Background: the carriage of a router runs on rails along the front of its beam, and a shelf on it reaches over the top. If control is lost at creep speed, a rubber buffer at each end has to stop it.

What the bracket must do:
- Hold a polyurethane buffer, 32 mm across and 26 long, with an M8 stud 10 mm long. Its axis is level, 57 mm above the beam, where it meets the middle of the carriage's shelf.
- Sit on the beam's flat top, which has two M8 threads in line with the buffer, 42 and 64 mm from the beam's end.
- Withstand the drive pushing with its peak force, 2.8 kN, toward the beam's end.
- Stay on the beam: nothing may stick out past its end.
- 400 a year, in a dusty shop.

The push tips the bracket outward, so its foot points inward, under the buffer. The screws then sit 30 and 52 mm from the heel it would tip over. At 2,825 N × 57 mm the farther screw gets about 2.3 kN, which an M8 holds easily.

The upright is weakest near the top of the curve in its inside corner, 10 mm above the foot: 2,825 N × 33 mm on a section 44 wide and 14 thick gives 65 MPa in S235. Fourteen millimetres also takes the whole 10 mm stud in a tapped hole, without a nut behind.

So the piece is a slice of steel angle, 44 mm long, with its legs sawn to 65 and 75 mm. It is cut off, drilled, spot-faced and tapped in a jig, with no weld at the corner that carries the load. The screw nearer the upright lies under the buffer with 19 mm between them; it is tightened before the buffer goes in. Rolled angle this thick is rounded in its inside corner, to a radius of about 12 mm. That screw's head starts 9.5 mm from the upright, so on the bare angle it would sit on the curve, some 0.3 mm high on one side. Its hole is therefore spot-faced 15 mm across, 0.2 mm into the top of the foot, so that the cutter cleans up the whole seat.

The part in CadQuery (millimetres):

```python
"""X buffer bracket. Its origin is the heel, on the beam's top and 12 mm in from the beam's end; x points inward along the beam."""

import cadquery as cq

CLEAR = {3: 3.4, 4: 4.5, 5: 5.5, 6: 6.6, 8: 9, 10: 11, 12: 13.5}


def grid(us, vs):
    return [(u, v) for u in us for v in vs]


X_BUFFER_OUT = 57
BUFFER_ANGLE = (65, 14)
ANGLE_R = 12  # rolled angle is rounded in its inside corner
SPOT_FACE = (15, 0.2)  # across, and how far it goes into the foot
BUFFER_HOLES = (30, 52)
X_BUFFER_W = 44
X_BUFFER_HOLES = grid(BUFFER_HOLES, [0])

out = X_BUFFER_OUT
wide = X_BUFFER_W
holes = X_BUFFER_HOLES

foot, thick = BUFFER_ANGLE
angle = (
    cq.Workplane("XZ")
    .polyline([(0, 0), (foot, 0), (foot, thick), (thick, thick), (thick, out + 18), (0, out + 18)])
    .close()
    .extrude(wide / 2, both=True)
    .edges(cq.selectors.NearestToPointSelector((thick, 0, thick)))
    .fillet(ANGLE_R)
)

# a flat seat for the screw whose head meets the curve
angle = (
    angle.copyWorkplane(cq.Workplane("XY", origin=(0, 0, thick + ANGLE_R)))
    .pushPoints(holes[:1])
    .circle(SPOT_FACE[0] / 2)
    .cutBlind(-(ANGLE_R + SPOT_FACE[1]))
)

angle = (
    angle.copyWorkplane(cq.Workplane("XY", origin=(0, 0, thick)))
    .pushPoints(holes)
    .hole(CLEAR[8], thick)
)

# A thread right through a wall.
angle = (
    angle.copyWorkplane(cq.Workplane("YZ", origin=(thick, 0, 0)))
    .pushPoints([(0, out)])
    .hole(8, thick)
)

result = angle
```
